This is the frame of the worm drive that bends a robotic thumb. The wheel is fixed to a bracket, and the frame, worm and motor travel round it.

Datum: the joint axis x at mid-width, y toward the worm, z along it. The bronze wheel is 15.6 mm across and 4.9 wide, with a 10.43 mm journal on the +x side; a side plate holds its other journal, on pins at y, z = (4.6, 11.6) and (-2.3, -11.8). The worm, 8 mm across and 9 long, runs at y = 10.5 between two 8 x 3.5 mm thrust bearings with a 0.2 mm shim. The 10 mm gearmotor seats at z = -13 with a 6 mm pilot. The bracket's ears are 8.3 mm apart, and their 2 mm stop pin sweeps 60 degrees at radius 9.85, from 76 degrees (shut) to 136 (open), counted from y toward z. The thumb's shell must be carried too, and so must the joint's angle sensor: its board lies on the -x side, on two M1.6 screws at y, z = (2.4, -9.8) and (2.4, -16.6), and its wires cross the block at (2.4, -13.2). An overload puts 347 N of thrust on the worm. 150 a year.

Everything here hangs on bores that must stay true to each other, so I mill the block from 7075-T6 and ream it. It is 8 mm wide, 0.15 mm clear of each ear.

The worm and its bearings stand in a window 16.2 mm long. Open at the back, its lugs would be two cantilevers under 347 N; a strap 1.25 mm thick behind the worm closes the frame. Each lug is bored for a bush, and the lower one also takes the motor's pilot.

The barrel round the wheel has a radius of 8.6 mm. The stop pin runs just outside it, in a notch 2.6 mm wide whose ends are the thumb's stops. The side plate's seat is sunk to 2.5 mm from the middle.

A foot runs down beside the motor, 0.8 mm clear of it. Its end is thinned to 5 mm and has a dowel hole and a bolt hole for the shell.

The part in FreeCAD (millimetres):

```python
"""Thumb block."""

import math
import FreeCAD as App
import Part
from FreeCAD import Vector

LEAD_IN = 0.3  # chamfer of bores
CENTRES = 10.5
WORM_L = 9
MOTOR_D = 10  # planetary gearmotor, across
NOSE_D = 6
NOSE_L = 2.8
THRUST_T = 3.5
SHIM_T = 0.2
WORM_BUSH_D = 4
WORM_BUSH_L = 2.5
WORM_BUSH_STOP = 3.4
LUG_BUSH_D = 4.5
LUG_BUSH_FLANGE = (5.7, 0.4)
BLOCK_W = 8
BLOCK_JOURNAL = 10.5
WHEEL_ROOM, WHEEL_ROOM_W = 7.95, 5
BLOCK_BACK, BLOCK_TOP, MOTOR_SEAT = 16, 11, -13
SET_SCREW_Z, NOSE_ROOM = MOTOR_SEAT + 1.8, MOTOR_SEAT + NOSE_L + 0.1 + LUG_BUSH_FLANGE[1]
WORM_ROOM_FROM, WINDOW_FRONT, WORM_ROOM_TO, REBATE, CORNER_R, RELIEF_R = 5.2, 6.3, 14.75, 6.6, 1.3, 1.05
WORM_ROOM = (-WORM_L / 2 - THRUST_T, WORM_L / 2 + SHIM_T + THRUST_T)
FOOT_FRONT = -4.5
SIDE_PLATE_END = -19.6
FOOT_END = -29
SIDE_SCREWS = [(2.4, -9.8), (2.4, -16.6)]
ANCHOR = (3.8, 9.1)
STOP_PLAY = 0.05
PIN_D = 2
THUMB_TILT = 10  # lean of the worm unit inside the shell
THUMB_RANGE = (-51, 9)  # shut, it stands a key's thickness from the bent index finger
POST_LEAN = 15
THUMB_STOP_R, DOWEL_EAR = 9.85, 1.8
THUMB_BARREL_R, TAIL_W = 8.6, 5
THUMB_DOWELS = [(4.6, 11.6), (-2.3, -11.8)]
TAIL_DOWEL = (2.6, -26.8)
TAIL_BOLT = (1.6, -22.6)
WIRE_HOLE, WIRE_HOLE_D = (2.4, -13.2), 1.6  # takes the sensor's wires through the block

THUMB_SHUT = 90 + THUMB_TILT - POST_LEAN - THUMB_RANGE[1]  # where the bracket's stop pin lies in the unit when the thumb is shut
FOOT_BACK = CENTRES - MOTOR_D / 2 - 0.8
half = BLOCK_W / 2


def polar(r, angle):
    return r * math.cos(math.radians(angle)), r * math.sin(math.radians(angle))


def on(c, r, angle):
    """The point at this angle on a circle round c, in the YZ plane."""
    y, z = polar(r, angle)
    return Vector(0, c[0] + y, c[1] + z)


def outline(*corners):
    """A polygon in the YZ plane; a corner (y, z, r) is rounded with the radius r."""
    points = [Vector(0, c[0], c[1]) for c in corners]
    starts, ends, arcs = [], [], []
    for i, c in enumerate(corners):
        p = points[i]
        start = end = p
        if len(c) == 3:
            back = (points[i - 1] - p).normalize()
            ahead = (points[(i + 1) % len(points)] - p).normalize()
            lean = back.getAngle(ahead) / 2
            start = p + back * (c[2] / math.tan(lean))
            end = p + ahead * (c[2] / math.tan(lean))
            middle = p + (back + ahead).normalize() * (c[2] / math.sin(lean) - c[2])
            arcs.append(Part.Arc(start, middle, end).toShape())
        else:
            arcs.append(None)
        starts.append(start)
        ends.append(end)
    edges = []
    for i, arc in enumerate(arcs):
        if arc:
            edges.append(arc)
        edges.append(Part.LineSegment(ends[i], starts[(i + 1) % len(starts)]).toShape())
    return Part.Face(Part.Wire(edges))


def lever(a, ra, b, rb):
    """Two circles and the tangents between them."""
    way = math.degrees(math.atan2(b[1] - a[1], b[0] - a[0]))
    lean = math.degrees(math.acos((ra - rb) / math.dist(a, b)))
    return Part.Face(Part.Wire([
        Part.Arc(on(a, ra, way + lean), on(a, ra, way + 180), on(a, ra, way - lean)).toShape(),
        Part.LineSegment(on(a, ra, way - lean), on(b, rb, way - lean)).toShape(),
        Part.Arc(on(b, rb, way - lean), on(b, rb, way), on(b, rb, way + lean)).toShape(),
        Part.LineSegment(on(b, rb, way + lean), on(a, ra, way + lean)).toShape(),
    ]))


def arc_slot(r, start, sweep, width):
    end, w = start + sweep, width / 2
    o = (0, 0)
    return Part.Face(Part.Wire([
        Part.Arc(on(o, r + w, start), on(o, r + w, start + sweep / 2), on(o, r + w, end)).toShape(),
        Part.Arc(on(o, r + w, end), on(polar(r, end), w, end + 90), on(o, r - w, end)).toShape(),
        Part.Arc(on(o, r - w, end), on(o, r - w, start + sweep / 2), on(o, r - w, start)).toShape(),
        Part.Arc(on(o, r - w, start), on(polar(r, start), w, start - 90), on(o, r + w, start)).toShape(),
    ]))


def prism(face, start, end):
    """The outline drawn out along x from start to end."""
    return face.translated(Vector(start, 0, 0)).extrude(Vector(end - start, 0, 0))


def disc(d, centre, start=-half, end=half):
    """A cylinder along x round the (y, z) centre."""
    return Part.makeCylinder(d / 2, end - start, Vector(start, *centre), Vector(1, 0, 0))


def lead_in(d, mouth, direction):
    """The chamfer at the mouth of a hole that runs in this direction."""
    return Part.makeCone(d / 2 + LEAD_IN, d / 2 - LEAD_IN, 2 * LEAD_IN, mouth, direction)


def frame_outline():
    """The foot, and the two lugs of the worm with the strap that ties them together behind it."""
    return outline((0, 0), (FOOT_FRONT, 0), (FOOT_FRONT, -13, 3), (0.4, FOOT_END, 0.8),
                   (FOOT_BACK, FOOT_END, 0.8), (FOOT_BACK, MOTOR_SEAT, CORNER_R), (BLOCK_BACK, MOTOR_SEAT, 0.8),
                   (BLOCK_BACK, BLOCK_TOP, 1.5), (ANCHOR[0], BLOCK_TOP))


def body():
    """The block's frame, its barrel round the wheel and the ear of its pin."""
    y, z = THUMB_DOWELS[0]
    frame = prism(frame_outline(), -half, half)
    tip = polar(THUMB_STOP_R - 0.6, THUMB_SHUT + THUMB_RANGE[1] - THUMB_RANGE[0] + 12)
    barrel = prism(lever((0, 0), THUMB_BARREL_R, tip, 1.5), -half, half)
    ear = prism(outline((y - 2.2, 0), (y - 2.2, z + DOWEL_EAR, 1.5), (y + 1.4, z + DOWEL_EAR, 1.5), (y + 5.4, BLOCK_TOP - 1)), -half, half)
    return frame.fuse(barrel).fuse(ear).removeSplitter()


def stop_notch():
    """The thumb's stop pin runs in this notch, and meets its ends."""
    short = math.degrees((CORNER_R - PIN_D / 2 - STOP_PLAY) / THUMB_STOP_R)
    return arc_slot(THUMB_STOP_R, THUMB_SHUT + short, THUMB_RANGE[1] - THUMB_RANGE[0] - 2 * short, 2 * CORNER_R)


def round_off(shape, r, *places):
    """Rounds the edges along x that lie nearest to the (y, z) places."""
    edges = [min(shape.Edges, key=lambda e: e.CenterOfMass.distanceToPoint(Vector(0, *place))) for place in places]
    return shape.makeFillet(r, edges)


def worm_room(start, r, x0, x1):
    """For the worm and its thrust bearings; its rear corners are relieved for their washers."""
    low, high = WORM_ROOM
    room = prism(outline((start, low, r), (WORM_ROOM_TO - 1, low), (WORM_ROOM_TO, low + 0.7), (WORM_ROOM_TO, high - 0.7), (WORM_ROOM_TO - 1, high), (start, high, r)), x0, x1)
    for z in (low + 0.7, high - 0.7):
        room = room.fuse(disc(2 * RELIEF_R, (WORM_ROOM_TO - 1, z), x0, x1))
    return room.removeSplitter()


# the outline that the block and its side plate share, with room for the cutter in its corners
block = round_off(body(), CORNER_R, (FOOT_FRONT, -7.3), (8.8, BLOCK_TOP))
block = block.cut(prism(stop_notch(), -half, half))
block = block.cut(worm_room(WINDOW_FRONT, RELIEF_R, -half, half)).removeSplitter()

# side plate and sensor lie toward -x
seat, floor = -WHEEL_ROOM_W / 2, WHEEL_ROOM_W / 2
cuts = [
    Part.makeBox(half + seat, REBATE + 15, 50, Vector(-half, -15, -35)),
    disc(2 * WHEEL_ROOM, (0, 0), -half, floor),
    worm_room(WORM_ROOM_FROM, CORNER_R, -half, floor),
    disc(BLOCK_JOURNAL, (0, 0)),
]
cuts += [disc(PIN_D, centre) for centre in THUMB_DOWELS]
cuts += [disc(1.6, centre) for centre in SIDE_SCREWS]
cuts.append(lead_in(BLOCK_JOURNAL, Vector(floor, 0, 0), Vector(1, 0, 0)))
cuts.append(lead_in(PIN_D, Vector(seat, *THUMB_DOWELS[1]), Vector(1, 0, 0)))
for d, top in ((NOSE_D, NOSE_ROOM), (LUG_BUSH_D, 0), (WORM_BUSH_D, WORM_ROOM[1] + WORM_BUSH_L), (WORM_BUSH_STOP, BLOCK_TOP)):
    cuts.append(Part.makeCylinder(d / 2, top - MOTOR_SEAT, Vector(0, CENTRES, MOTOR_SEAT)))
cuts.append(lead_in(NOSE_D, Vector(0, CENTRES, MOTOR_SEAT), Vector(0, 0, 1)))
cuts.append(Part.makeCylinder(1, BLOCK_BACK - CENTRES, Vector(0, CENTRES, SET_SCREW_Z), Vector(0, 1, 0)))

# the end of the thumb's foot is thinned, and its shell is bolted on there
cuts.append(Part.makeBox(half - TAIL_W / 2, REBATE + 15, SIDE_PLATE_END + 35, Vector(TAIL_W / 2, -15, -35)))
for d, centre in ((PIN_D, TAIL_DOWEL), (2.2, TAIL_BOLT), (WIRE_HOLE_D, WIRE_HOLE)):
    cuts.append(disc(d, centre))

for tool in cuts:
    block = block.cut(tool)

result = block.removeSplitter()
Part.show(result)
```
